- A sprung contact that grips a swinging blade in a 30 A busway switch. Each of three poles has two.
- Datum: the face of the copper link on which it is screwed, and the blade's mid-plane.
- Blade: copper, 2 mm thick. It enters from the front, edge first, and comes to rest 8 to 20 mm above the link.
- Screw: M4, from behind the link, into a loose nut plate of 8 × 12 × 4 mm that lies inside the jaw and must not spin.
- Base: two ribs, 13.6 mm apart and 4 mm above the link's face, keep the jaw straight.
- Room: 22 mm wide and 25 mm high.
- It must press the blade from both sides with low drag, at every switching. Joints are greased, in dry indoor air.
- 18,000 a year.

Carrying 30 A and gripping a blade for years calls for a metal that both conducts and springs. Phosphor bronze strip, 0.6 mm thick and spring-hard, does both. At 18,000 a year it pays to blank and form it in dies; silver plating keeps the contact faces good.

The jaw is a U, 12 mm wide. Its two legs give 2 × 12 × 0.6 = 14.4 mm², so 2.1 A/mm².

It measures 13.4 mm outside and fits between the ribs with 0.1 mm a side. Inside are 12.2 mm. The nut plate is 14.4 mm across its corners, so it jams before it can spin.

Above the ribs the legs lean in and meet the blade 14 to 18 mm up, within its width. They are formed closer than 2 mm, and the blade spreads them. The force is estimated at 7 N a leg, still to be tested. Legs formed 2 mm apart, the blade's own thickness, would not press it at all. At 16 mm up, 7 N bends a leg by about 7 × 16³ / (3 × 110,000 × 0.216) = 0.4 mm, so the free legs stand 2 - 2 × 0.4 = 1.2 mm apart, and the program draws them so. The tips flare outward to guide the blade in.

The bends have generous radii, because hard strip cracks in tight ones.

CAD program (build123d, mm):

```python
"""Jaw, drawn free, with its legs 1.2 mm apart; the 2 mm blade spreads them.
Each leg presses the blade with about 7 N; both get contact grease."""

from itertools import cycle, pairwise
from math import copysign, radians, tan
from build123d import *

def about(width, centre=0):
    return centre - width / 2, centre + width / 2


def both(*points):
    """A right half, completed by its mirror image."""
    return [(-x, y) for x, y in reversed(points)] + list(points)


FREE_GAP = 1.2  # between the legs, before the blade spreads them
M4_HOLE = 4.5
CLIP_W = 12
JAW_T = 0.6
JAW_W = 13.4


def section(t, points, radii):
    """Bent sheet seen on edge, from the corners and radii of its middle line."""
    ways = [(Vector(b) - Vector(a)).normalized() for a, b in pairwise(points)]
    mitres = [Vector(0, 0, t / 2).cross(a + b) / (1 + a.dot(b)) for a, b in pairwise([ways[0], *ways, ways[-1]])]
    faces = {side: [Vector(p) + side * m for p, m in zip(points, mitres)] for side in (1, -1)}
    with BuildSketch() as sketch:
        with BuildLine():
            for side, (here, *corners, end) in faces.items():
                for corner, (a, b), radius in zip(corners, pairwise(ways), cycle(radii)):
                    reach = (radius - side * copysign(t / 2, a.cross(b).Z)) * tan(radians(a.get_angle(b)) / 2)
                    flat = Line(here, corner - a * reach)
                    here = TangentArc(flat @ 1, corner + b * reach, tangent=a) @ 1
                Line(here, end)
            for k in (0, -1):
                Line(faces[1][k], faces[-1][k])
        make_face()
    return sketch.sketch


def fold(plane, span, t, *points, radii=None):
    """Adds a bent strip that reaches over span, square to the plane; the inside radius is one thickness as a rule."""
    with BuildSketch(plane.offset(span[0])) as sketch:
        add(section(t, points, radii or [1.5 * t]))
    extrude(sketch.sketch, span[1] - span[0], dir=plane.z_dir)


def boss(plane, d, span, *points, mode=Mode.ADD):
    with Locations(plane.offset(sum(span) / 2)), Locations(*points or [(0, 0)]):
        Cylinder(d / 2, abs(span[1] - span[0]), mode=mode)


def pierce(plane, d, *points, span=(-400, 400)):
    boss(plane, d, span, *points, mode=Mode.SUBTRACT)


x, grip = (JAW_W - JAW_T) / 2, (FREE_GAP + JAW_T) / 2
with BuildPart() as jaw:
    fold(Plane.XZ, about(CLIP_W), JAW_T, *both((x, JAW_T / 2), (x, 7), (grip, 14), (grip, 18), (3.5, 21)), radii=[2])
    pierce(Plane.XY, M4_HOLE, span=(0, JAW_T))

result = jaw.part
```
